Behind a servo motor's encoder is an opening that has to be closed against dust and drips by an earthed lid that comes off for service. Taking the housing's rear face and the shaft axis as datum, that face is 86.6 mm wide from 23.3 below to 18.8 above the axis, 69.6 mm wide up to 47.5, and has a belly down to 33.9; its wall is 3.2 mm, with M3 threads at (±29.1, 37.5) and (±37.6, −17.6). Inside, a column 6.2 mm wide, for a screw of the hood on top of the housing, hangs from the middle of the top wall down to 35.9 above the axis. A 1 mm sponge gasket with 5.2 mm screw holes covers the rim, reaches 5.7 mm inward from the screws' centres, and may be squeezed to 0.65 mm; the encoder, 50 mm across, ends 4 mm inside the face. The room can reach 110 °C, a 50 × 25 mm label needs a flat place, and 12,000 lids are made a year.

A flat stamped lid would bow between four screws that stand up to 75 mm apart, and would crush the sponge at each of them. Die casting in A380 adds the stiffness and the stops in one shot.

The plate is 1.5 mm thick. A lip on its inner side, 4.5 mm high and about 2 mm thick at the root, follows the gasket's inner edge with 0.4 mm of play. It locates the lid and stiffens it between the screws, and stays outside the encoder's 50 mm.

Round each screw a pad of 5 mm diameter stands 0.65 mm proud. It passes through the gasket's hole and meets the housing metal to metal, so the squeeze stops at 35% however hard the screw is driven. Left free of paint, the pads also earth the lid. The outside stays flat for the label, with its edge rounded by 0.6 mm.

The part in CadQuery (millimetres):

```python
"""Rear cover. The shaft axis is at x = y = 0, with y up; z runs to the rear from the plate's inner face, 0.65 behind the housing's rear face."""

import math
import cadquery as cq

DRAFT_IN = 2
CLEARANCE = {2.5: 2.9, 3: 3.4, 4: 4.5}
HOUSING_HALF = 43.7
PAD_TOP, PAD_HALF, SHOULDER, SIDE_LOW = 47.5, 35, 19.2, (-27.5, -23.3)
REAR_LEAN, BELLY, BELLY_HALF = 0.4, -34.3, 17
REAR_WALL = 3.2
BOSS_R = 3.1
COVER_T = 1.5
COVER_EDGE_R = 0.6
COVER_LIP_T, COVER_LIP_H, COVER_LIP_PLAY = 2, 4.5, 0.4
GASKET_GAP = 0.65
STOP_R = 2.5
GASKET_EYE = 5.7
COVER_SCREWS = [(29.1, 37.5), (-29.1, 37.5), (-37.6, -17.6), (37.6, -17.6)]
LONG_THREAD = 8.6


def both_sides(half):
    """The corners of the right half, and their mirror images."""
    return [*half, *((-x, *rest) for x, *rest in reversed(half))]


def outline(corners):
    """A closed wire through corners (x, y, radius), counterclockwise."""
    face = cq.Face.makeFromWires(cq.Wire.makePolygon([cq.Vector(x, y, 0) for x, y, _ in corners], close=True))
    for radius in sorted({c[2] for c in corners}):
        spots = [cq.Vector(x, y, 0) for x, y, r in corners if r == radius]
        face = face.fillet2D(radius, [v for v in face.Vertices() if any((v.Center() - spot).Length < 1e-4 for spot in spots)])
    return face.outerWire()


def drafted(corners, height, taper):
    """A solid from the outline at z = 0 down to -height, narrowing by taper degrees."""
    base = outline(corners)
    tip = base.offset2D(-height * math.tan(math.radians(taper)), "intersection")[0]
    return cq.Workplane(obj=cq.Solid.makeLoft([base, tip.translate(cq.Vector(0, 0, -height))]))


def rear_corners(top, inset, low):
    half = HOUSING_HALF - inset
    return both_sides([(BELLY_HALF, BELLY + inset, 6), (half, low, 2), (half, SHOULDER - inset, 2), (PAD_HALF + REAR_LEAN / 2 - inset, SHOULDER - inset, 4), (PAD_HALF + REAR_LEAN / 2 - inset, top, 1)])


def cover_corners():
    return rear_corners(PAD_TOP, REAR_LEAN, SIDE_LOW[1])


def room_corners(column, inset=0):
    """The encoder room at the rear face, with columns for the screws of cover and hood."""
    wall, column, nose = REAR_WALL + inset, column + inset, BOSS_R + inset
    side, upper, ceiling = HOUSING_HALF - REAR_LEAN - wall, PAD_HALF - REAR_LEAN / 2 - wall, PAD_TOP - wall
    (ux, uy), (lx, ly) = COVER_SCREWS[0], COVER_SCREWS[-1]
    shoulder, keel = SHOULDER - REAR_LEAN - wall, PAD_TOP - LONG_THREAD - 3 - inset
    return both_sides([(BELLY_HALF - 0.5, BELLY + REAR_LEAN + wall, 6), (lx - column, SIDE_LOW[1] - 0.5 + 0.7 * inset, 2), (lx - column, ly + column, 2.5), (side, ly + column, 1.5), (side, shoulder, 2), (upper, shoulder, 6),
                       (upper, uy - column, 1.5), (ux - column, uy - column, 2.5), (ux - column, ceiling, 1.5), (nose, ceiling, 1.5), (nose, keel, 2.5)])


def make_rear_cover():
    """A lip inside the gasket locates the cover, and stiffens it between its screws; a pad at each screw bears on the housing."""
    lip = drafted(room_corners(GASKET_EYE, COVER_LIP_PLAY), COVER_LIP_H, DRAFT_IN).cut(
        drafted(room_corners(GASKET_EYE, COVER_LIP_PLAY + COVER_LIP_T), COVER_LIP_H, -1.5 * DRAFT_IN)
    )
    stops = cq.Workplane("XY").pushPoints(COVER_SCREWS).circle(STOP_R).extrude(-GASKET_GAP)
    return (
        cq.Workplane("XY")
        .add(outline(cover_corners()))
        .toPending()
        .extrude(COVER_T)
        .faces(">Z")
        .edges()
        .fillet(COVER_EDGE_R)
        .union(lip)
        .union(stops)
        .faces(">Z")
        .workplane(origin=(0, 0, 0))
        .pushPoints(COVER_SCREWS)
        .hole(CLEARANCE[3])
    )


result = make_rear_cover()
```
